Casing of a driven robot joint: it holds motor and gear, and carries the next link at a right angle. Datum: the point where joint axis Z and port axis X cross.

- Gear and output bearing, 110 mm across, seat at z = -32. Twelve M4 screws on a 98 mm circle hold them, put in from above. The output seam is at z = -63.4, with a wear ring of 111.5 mm bore, 1.3 mm deep.
- Stator: 76 mm across, z = -22 to 2. Front bearing: 37 mm across, 7 wide, from z = -30.5.
- End shield: 76 mm pilot, landing at z = 8, four M3 studs on a 100 mm circle at 45°.
- Next link: 105.93 mm spigot, 11.5 long, eight radial M4 threads 6 mm behind the seam at x = 74.4.
- Cap: 119.2 mm across its foot, on a foam gasket squeezed to 1.35 mm. The rim under the gasket is 116 mm round, on a plane 35 mm up the axis that rises 23° towards the port.
- Wires pass from port to cap.
- 210 Nm; splashes; 12,000 a year.

Two crossing barrels with seats inside, 12,000 times a year, mean die casting. A380 fills thin walls and machines well.

Three cores shape the inside, from the output, the cap and the port. All have draft, so the wall grows from 3 mm at the high rim to 4.8 mm at the bulkhead. End faces carry 0.5 mm of stock and the drafted seats 0.25 to 1 mm, and all are milled from the three ends; then the casting is powder coated, with the seats masked.

The bulkhead between gear and motor is 5 mm thick. At 210 Nm each of its twelve screws takes 210/(12 x 0.049) = 357 N. Four ribs beside the motor can carry the end shield's M3 threads. The space around the can stays open for wires.

Opposite the port the slanted rim drops to z = 10.4, just above the end shield's landing, so hands and tools get in from the side.

The weak spot is the lip inside the wear ring, only 0.8 mm thick; it must not be knocked before assembly.

The part in build123d (millimetres):

```python
"""Large housing."""

import math
from dataclasses import dataclass
from functools import cache
from build123d import *

PITCH = {2: 0.4, 2.5: 0.45, 3: 0.5, 4: 0.7, 5: 0.8, 6: 1, 8: 1.25}
CLEAR = {2: 2.4, 2.5: 2.9, 3: 3.4, 4: 4.5, 5: 5.5, 6: 6.6, 8: 9}
LEAD = 0.4  # lead-in chamfers
STOCK, DRAFT = 0.5, math.tan(math.radians(1.2))  # castings
SEAM_GAP = 0.2
SEAM_SCREWS = 8
WEAR_WIDE = 1.3
WEAR_THICK = 1


@dataclass(frozen=True)
class Seam:
    """A screwed connection: a spigot in a socket, with radial countersunk screws under a rubber band."""

    lip: float  # radius under the band
    bore: float  # radius of the socket
    depth: float
    screw: int
    screw_length: int
    screw_head: float  # ISO 14581
    screw_at: float  # from the seam


LARGE_SEAM = Seam(lip=56.8, bore=53, depth=11.5, screw=4, screw_length=10, screw_head=8.4, screw_at=6)
FLOOR, HUB_LIP = -27, 1.5  # motor side of the bulkhead; the lip behind the front bearing
RIM_SLANT = 23
PORT_STEP, PORT_LEDGE, RIB = 0.3, 1, 6
BEARING_TOP = 3
TUBE_BEARING = 4
PLUNGER_OFF = 2


@dataclass(frozen=True)
class Module:
    """One size of joint. Z is its axis, from the output to the cap; the side port points along X. Round sizes are radii."""

    name: str
    seam: Seam
    radius: float
    wall: float
    out: float  # from the port's axis to the output seam
    port: float  # from the joint's axis to the port's seam
    blend: float
    rim: float  # height of the slanted rim on the axis
    crown: tuple  # the cap's sections: radius, height on the axis, slant
    posts: tuple  # the cap's screws: angle, length of the standoff
    post_circle: float
    screw: int  # from here on
    gear_screws: int
    flange_screws: int
    gear: float
    gear_circle: float
    race: float
    spline: float
    spline_circle: float
    cup: float
    seal: float
    web: float
    spline_wide: float
    hat: float
    bulkhead: float
    bearing: tuple  # bore, outside, width, inner ring's shoulder
    stator: float
    stator_bore: float
    stack: tuple
    end_turns: float
    can: float
    deck: float
    tube: float
    clutch: float
    pin_circle: float
    disc: tuple  # an encoder disc's bore, the middle between its two tracks, and its rim
    board: float
    pad: tuple  # the gap pad's circle, angle, width and length
    bundle: float
    grommet: float

    face = property(lambda m: -m.out - m.seam.depth)
    spline_foot = property(lambda m: m.face + m.web)
    spline_top = property(lambda m: m.spline_foot + m.spline_wide)
    front_bearing = property(lambda m: m.bulkhead + HUB_LIP)
    rear_bearing = property(lambda m: m.deck + BEARING_TOP - m.bearing[2])
    journal = property(lambda m: m.bearing[0] - 0.5)
    rotor_seat = property(lambda m: m.bearing[0] + 1.25)
    shank = property(lambda m: m.bearing[0] + 2.5)
    nut = property(lambda m: m.clutch + 0.5)
    solenoid_circle = property(lambda m: m.pin_circle + PLUNGER_OFF)
    collar = property(lambda m: m.disc[0] + 2.5)
    eye = property(lambda m: m.tube - 0.5)
    tube_bearing = property(lambda m: (m.tube, m.disc[0], TUBE_BEARING, m.tube + 1.1))
    lead_circle = property(lambda m: m.stator - 4)
    top = property(lambda m: m.rim + m.radius * math.tan(math.radians(RIM_SLANT)))

    def gear_holes(self, z=0):
        return circle_of(self.gear_circle, self.gear_screws, z, 30)

    def flange_holes(self, z=0):
        return circle_of(self.spline_circle, self.flange_screws, z)


LARGE = Module(
    "Large", LARGE_SEAM, radius=58, wall=3, out=63.4, port=74.4, blend=4, rim=35,
    crown=((58.6, 37.4, 23), (58.1, 43, 20.5), (57.3, 49, 17), (55.7, 55.2, 13), (52.5, 61, 9.5), (47, 65.2, 7.5), (38, 67.6, 7), (23, 69.3, 7), (8, 70, 7)),
    posts=((45, 30), (-45, 30), (135, 18), (-135, 18)), post_circle=50, screw=4, gear_screws=12, flange_screws=16,
    gear=55, gear_circle=49, race=44, spline=42.5, spline_circle=38, cup=32, seal=50, web=7.5, spline_wide=10.5, hat=3, bulkhead=-32,
    bearing=(12.5, 18.5, 7, 14.4), stator=38, stator_bore=23, stack=(-22, 2), end_turns=4, can=41, deck=8, tube=7.5,
    clutch=19, pin_circle=27, disc=(10.5, 13.5, 17.25), board=53.8, pad=(31, 180, 10, 24), bundle=2.2, grommet=2.2)
UP = (Align.CENTER, Align.CENTER, Align.MIN)
CUT = Mode.SUBTRACT


def profile(*points, on=Plane.XZ):
    """A closed outline. A third number breaks that corner: by a chamfer, or by a radius if it is negative."""
    with BuildSketch() as sketch:
        Polygon(*[p[:2] for p in points], align=None)
        for x, y, size in (p for p in points if len(p) == 3):
            corner = sketch.vertices().sort_by_distance((x, y, 0))[0]
            chamfer(corner, size) if size > 0 else fillet(corner, -size)
    return on * sketch.sketch


def annulus(inner, outer, foot, top, edge=0):
    """The half section of a ring or disc, with its edges broken."""
    corners = ((inner, foot), (outer, foot), (outer, top), (inner, top))
    return profile(*[(r, z, edge) if edge and r else (r, z) for r, z in corners])


def polar(radius, angle, z=0):
    return Rot(0, 0, angle) * Pos(radius, 0, z)


def circle_of(radius, count, z=0, start=None):
    """Evenly spaced places; without a start angle they straddle the X axis."""
    return [polar(radius, (180 / count if start is None else start) + 360 * k / count, z) for k in range(count)]


def point_of(d):
    """Length of a 140 degree drill's point."""
    return d / 2 / math.tan(math.radians(70))


@cache
def drilled(d, depth):
    with BuildPart() as hole:
        revolve(profile((0, 0.5), (d / 2, 0.5), (d / 2, -depth), (0, -depth - point_of(d))), Axis.Z)
    return hole.part


@cache
def tapped(d, depth, fine=None):
    """A blind thread, coarse or of a fine pitch, with its core hole two pitches deeper."""
    pitch = fine or PITCH[d]
    with BuildPart() as hole:
        add(drilled(d - pitch, depth + 2 * pitch))
        revolve(annulus(0, d / 2, -depth, 0.5), Axis.Z)
    return hole.part


def seam_holes(seam, radius):
    """The radial screws of a seam at z = 0 whose socket lies below; each place's Z points outward."""
    return [place * Rot(0, 90, 0) for place in circle_of(radius, SEAM_SCREWS, -seam.screw_at)]


@cache
def socket_cut(seam):
    """What is machined off to make a socket: end face, bore with its lead-in, seat for the band, countersunk holes."""
    sink, hole = seam.screw_head / 2 + 0.2, CLEAR[seam.screw] / 2
    with BuildPart() as cut:
        revolve(profile((0, -seam.depth), (seam.bore, -seam.depth), (seam.bore, -SEAM_GAP, LEAD), (seam.lip, -SEAM_GAP), (seam.lip, -seam.depth),
                        (seam.lip + 10, -seam.depth), (seam.lip + 10, 5), (0, 5)), Axis.Z)
        with BuildPart(mode=Mode.PRIVATE) as countersink:
            revolve(profile((0, 0.1), (sink + 0.1, 0.1), (hole, hole - sink), (hole, -6), (0, -6)), Axis.Z)
        with Locations(seam_holes(seam, seam.lip)):
            add(countersink.part)
    return cut.part


def slanted(z, slant=RIM_SLANT):
    return Plane(Pos(0, 0, z) * Rot(0, -slant, 0))


def port_seam(m):
    return Pos(m.port, 0, 0) * Rot(0, 90, 0)


def posts(m, z=0):
    return [polar(m.post_circle, angle, z) for angle, _ in m.posts]


def shell_bore(m, z):
    return m.radius - m.wall - (m.top - z) * DRAFT


@cache
def housing_skin(m):
    """Two barrels that meet in a blended mitre, with stock on the output and port faces."""
    with BuildPart() as skin:
        Cylinder(m.radius, 4 * m.radius, rotation=(0, 0, 180))
        with Locations(Rot(0, 90, 0)):
            Cylinder(m.radius - PORT_STEP, 3 * m.radius, align=UP)
        fillet([e for e in skin.edges() if e.geom_type not in (GeomType.LINE, GeomType.CIRCLE)], m.blend)
        split(bisect_by=slanted(m.rim), keep=Keep.BOTTOM)
        split(bisect_by=Plane.XY.offset(-m.out - STOCK), keep=Keep.TOP)
        split(bisect_by=Plane.YZ.offset(m.port - SEAM_GAP + STOCK), keep=Keep.BOTTOM)
    return skin.part


@cache
def motor_room(m):
    """Cored from the cap's end: bearing hub, motor can, the wire space round it, and the ribs that carry the standoffs."""
    seat, hub, top, foot = m.bearing[1], m.front_bearing + m.bearing[2], m.deck + STOCK, m.bulkhead - STOCK
    with BuildPart() as room:
        revolve(profile((0, foot), (seat - 1.5, foot), (seat - 1.3, m.front_bearing + STOCK), (seat - 0.6, m.front_bearing + STOCK), (seat - 0.3, hub),
                        (seat + 2.4, hub), (seat + 2.7, FLOOR, -1), (m.stator - 1.4, FLOOR, -1), (m.stator - 1, m.stack[0] + STOCK),
                        (m.stator - 0.3, top), (m.can, top), (m.can + 0.7, FLOOR), (shell_bore(m, FLOOR), FLOOR),
                        (shell_bore(m, m.top + 5), m.top + 5), (0, m.top + 5)), Axis.Z)
        for reach, z in ((m.radius, m.deck - 0.3), (m.post_circle + RIB / 2, top)):
            with BuildSketch(Plane.XY.offset(FLOOR)):
                with Locations(posts(m)), Locations((m.can - 1 - m.post_circle, 0)):
                    Rectangle(reach - m.can + 1.5, RIB + 1, align=(Align.MIN, Align.CENTER))
            extrude(amount=z - FLOOR, taper=1.2, mode=CUT)
    return room.part


@cache
def gear_room(m):
    with BuildPart() as room:
        revolve(profile((0, -m.out - 2), (m.gear - 0.25, -m.out - 2), (m.gear - 1, m.bulkhead - STOCK, -1), (0, m.bulkhead - STOCK)), Axis.Z)
    return room.part


@cache
def port_room(m):
    """Cored from the port: it opens into the wire space above the bulkhead."""
    bore, ledge = m.seam.bore, m.port - m.seam.depth + STOCK
    with BuildPart() as room:
        revolve(profile((0, 0), (0, bore - PORT_LEDGE - ledge * DRAFT), (ledge, bore - PORT_LEDGE), (m.port + 2, bore - 0.3), (m.port + 2, 0)), Axis.X)
        revolve(profile((0, -m.out), (m.radius, -m.out), (m.radius, FLOOR - 0.4), (shell_bore(m, FLOOR), FLOOR), (shell_bore(m, m.top), m.top), (0, m.top)), Axis.Z, mode=CUT)
    return room.part


@cache
def make_housing(m):
    step, seat = m.seam.lip - WEAR_THICK, m.bearing[1]
    with BuildPart() as housing:
        add(housing_skin(m))
        for room in (motor_room(m), gear_room(m), port_room(m)):
            add(room, mode=CUT)
        # Output end: gear seat and the step for the wear ring
        revolve(profile((0, m.bulkhead), (m.gear, m.bulkhead), (m.gear, -m.out, 0.3), (step, -m.out), (step, -m.out + WEAR_WIDE),
                        (step + 10, -m.out + WEAR_WIDE), (step + 10, -m.out - 2), (0, -m.out - 2)), Axis.Z, mode=CUT)
        # Cap end: bearing seat, stator seat and the face for the end shield
        revolve(profile((0, m.front_bearing), (seat, m.front_bearing), (seat, m.stack[0]), (m.stator, m.stack[0]), (m.stator, m.deck, LEAD),
                        (m.post_circle + 3.5, m.deck), (m.post_circle + 3.5, m.deck + 1), (0, m.deck + 1)), Axis.Z, mode=CUT)
        with Locations(port_seam(m)):
            add(socket_cut(m.seam), mode=CUT)
        with Locations(m.gear_holes(m.bulkhead)):
            Cylinder(CLEAR[m.screw] / 2, FLOOR - m.bulkhead + 1, align=UP, mode=CUT)
        with Locations(posts(m, m.deck)):
            add(tapped(3, 6), mode=CUT)
    return housing.part


result = make_housing(LARGE)
```
